- Level plate that carries a steriliser's vessel on four legs and holds its lid lock; 600 a year.
- Datum: vessel axis, plate top; x right, y rear.
- Vessel: rolled shell, 396 mm outside, not perfectly round.
- Legs: M6 screws at (±272, ±190).
- Lock guides: tabs 20 × 4 mm, 5 mm deep, at radii 229 and 289 mm, at 22.5° and every 45° on.
- Ring posts: M6 screws at radius 254 mm, at 45° and every 90°.
- Side rails: M4 at x = ±286, y = -239.5 and 204.5.
- On top: gutter wall, radius 240 mm, with a 12 mm outlet pipe at (162, -162); hinge brackets at x = ±214, y from 228; brackets for the lock's solenoid at (-206, -206) and for two switches at (-216, 197) and (-212, -250).
- Earth screw: M5 at (-255, -50).
- Clear: 40 mm pipe at (262, 252), wires in the opposite rear corner, finger access from below at (-245, -245) to the solenoid's release, side panels beyond x = ±295.
- Load at 2.8 bar: each outer guide pulls up 4,800 N × 10 / 84.5 = 570 N.

The lock's pull sizes this plate. Each outer guide lifts 570 N at 289 mm radius, 91 mm outside the shell: 52 N·m over a 155 mm share of the bore. At 6 mm thick that share has 933 mm³, so the stress is about 56 MPa. The thickness also gives the posts' M6 screws one diameter of thread.

Stainless 304 suits the spills and welds to the stainless shell. The outline and openings are cut by laser, and the threads are tapped afterwards.

A rolled shell is never quite round, so the bore clears it by 0.8 mm except at six lands, 20 mm wide, which come within 0.1 mm. They centre the shell and can be filed to fit before welding.

Sixteen slots of 20.2 × 4.3 mm place the guides by their tabs. The rear corners are cut away by 62 × 70 mm for pipe and wires, and a 40 mm hole gives the finger access. The plate is 588 mm wide, 1 mm clear of each side panel.

CAD program (build123d, mm):

```python
"""Mouth plate. Here z = 0 is its underside, 6 mm below the brief's datum."""

from math import cos, radians, sin
from build123d import *

HALF = 320
FRONT = -345
REAR = 310
PLATE_Z = 787
MID_Y = (FRONT + REAR) / 2
PLATE = 6
LEG_X = 272
LEG_Y = 190
LEGS = [(x, y) for x in (-LEG_X, LEG_X) for y in (-LEG_Y, LEG_Y)]
RAIL_IN = 34
RAIL_SCREWS = (-222, 222)
BORE_R = 195.5
WALL = 2.5
SHELL_R = BORE_R + WALL
PLATE_HALF, PLATE_REAR = 294, 284
GUTTER_OUTLET = (162, -162)
DRAIN_D = 12
BOLTS = [22.5 + 45 * k for k in range(8)]
GUIDE_RS = (227, 287)
GUIDE_T = 4
GUIDE_TAB = 20
POSTS = [45, 135, 225, 315]
POST_R = 254
LATCH_ANGLE = 225
LATCH_R = 292
BOND = (-255, -50, PLATE_Z - PLATE)


def polar(r, angle, z=0):
    return Vector(r * cos(radians(angle)), r * sin(radians(angle)), z)


def plate_taps():
    return [(Vector(BOND[:2]), 5)] + [(polar(POST_R, a), 6) for a in POSTS] + [(Vector(s * (HALF - RAIL_IN), MID_Y - s * y), 4) for s in (-1, 1) for y in RAIL_SCREWS]


with BuildPart() as plate:
    with BuildSketch() as outline:
        with Locations((0, (PLATE_REAR - PLATE_HALF) / 2)):
            Rectangle(2 * PLATE_HALF, PLATE_REAR + PLATE_HALF)
        with Locations((0, PLATE_REAR)), GridLocations(2 * PLATE_HALF, 0, 2, 1):
            Rectangle(124, 140, mode=Mode.SUBTRACT)  # for the filler pipe and the wires
        fillet(outline.vertices(), 10)
        Circle(SHELL_R + 0.8, mode=Mode.SUBTRACT)
        with PolarLocations(SHELL_R, 6, 30):
            Rectangle(4, 20)  # lands that centre the rolled shell, clear of its seam, and are filed to fit
        Circle(SHELL_R + 0.1, mode=Mode.SUBTRACT)
        with Locations(GUTTER_OUTLET):
            Circle(DRAIN_D / 2 + 0.1, mode=Mode.SUBTRACT)
        with Locations([Rot(Z=a) * Pos(r + GUIDE_T / 2, 0) for a in BOLTS for r in GUIDE_RS]):
            Rectangle(GUIDE_T + 0.3, GUIDE_TAB + 0.2, mode=Mode.SUBTRACT)
        with Locations(LEGS):
            Circle(3.5, mode=Mode.SUBTRACT)
        with Locations(polar(LATCH_R + 55, LATCH_ANGLE)):
            Circle(20, mode=Mode.SUBTRACT)  # to reach the solenoid's release
    extrude(amount=PLATE)
    for spot, d in plate_taps():
        with Locations(spot):
            Hole(d / 2)

result = plate.part
```
